This plate takes the push of the press and passes it to the ejector pins of a mould. Datum: centre of its underside.

- The press rod screws in at the centre, M12, and can push or pull with 27 kN. At the end of the stroke the plate is stopped at (0, ±125).
- A 15 mm plate with the pin heads lies on top. M8 screws go up into it at (±50, ±140), and into the stops at (0, ±125).
- At the centre an 8 mm pin rests on the top face with 3 kN.
- Guide bushes, 18 mm, press in at (±43, ±100).
- Fixed 25 mm posts pass at (10, ±47).
- M8 socket screws, heads 13 mm across, must pass at (±22, ±93).
- The underside lands on buttons, so nothing may project.
- Side rails 124 mm apart and 300 mm long.
- 20 a year.

Bending between the two stops sizes the plate. With 27 kN in the middle of 250 mm, the moment is 27,000 x 250 / 4 = 1.69 million N·mm. A plate 120 mm wide and 20 mm thick, less the 12 mm thread, sees 1.69 million / (108 x 20² / 6) = 234 MPa, even without help from the plate above. C45 yields at about 305 MPa. The width leaves 2 mm to each rail.

The rod's thread is 13 mm deep and its hole ends at 16 with a floor milled flat, so 4 mm of steel remains under the pin at the centre. The drill's point must stop at 16 too: it is 3.1 mm long, and drilling to full width at that depth would leave only 0.9 mm.

Screw heads sink 9 mm into the underside. The posts get 27 mm holes and the M8 heads 14 mm ones. The plate is milled and both faces are ground parallel, so that all pins start level.

The model, in OpenSCAD:

```openscad
// Ejector plate.

$fn = 96;

SCREW_CLEARANCE = 9;  // M8
SCREW_HEAD = 14;
SINK = 9;  // counterbore depth
EYE_THREAD = 14.5;  // for an eye bolt with a shank of 13
LENGTH = 300;
EJECTOR_W = 120;
EJECTOR_T = 20;
HANDLING_M = 6;  // thread for a small eye in each loose plate
HANDLING_PITCH = 1;
HANDLING_CORE = 5;
ACCESS_D = 14;  // through the ejector box, for the core insert's screws
PART_X = 10;
PART_Y = 47;
SLEEVE_D = 18;
SUPPORT_D = 25;
// for the ejector rod of the press, which pulls the set home too
ROD_M = 12;
ROD_CORE = 10.2;
ROD_THREAD = 13;
ROD_DRILL = 16;
eps = 0.01;

function corners(x, y) = [[-x, -y], [x, -y], [x, y], [-x, y]];
function pair(x, y) = [[x, -y], [x, y]];

LIMITS = pair(0, 125);
GUIDES = corners(43, 100);
EJECTOR_SCREWS = corners(50, 140);
PARTS = pair(PART_X, PART_Y);
INSERT_SCREWS = corners(22, 93);
CENTRE = [[0, 0]];
THROUGH = EJECTOR_T + eps;

// Stepped holes, upwards from z = 0; each step is a diameter and its depth from the mouth.
module holes(mouths, steps) {
    for (mouth = mouths, step = steps)
        translate([mouth[0], mouth[1], -eps])
            cylinder(d = step[0], h = step[1] + eps);
}

difference() {
    translate([-EJECTOR_W / 2, -LENGTH / 2, 0])
        cube([EJECTOR_W, LENGTH, EJECTOR_T]);

    holes(concat(EJECTOR_SCREWS, LIMITS), [[SCREW_CLEARANCE, THROUGH], [SCREW_HEAD, SINK]]);
    holes(GUIDES, [[SLEEVE_D, THROUGH]]);
    holes(PARTS, [[SUPPORT_D + 2, THROUGH]]);
    holes(INSERT_SCREWS, [[ACCESS_D, THROUGH]]);
    holes(CENTRE, [[ROD_M, ROD_THREAD], [ROD_CORE, ROD_DRILL]]);
    translate([0, -LENGTH / 2, EJECTOR_T / 2])
        rotate([-90, 0, 0])
            holes(CENTRE, [[HANDLING_M, EYE_THREAD], [HANDLING_CORE, EYE_THREAD + 2 * HANDLING_PITCH]]);
}
```
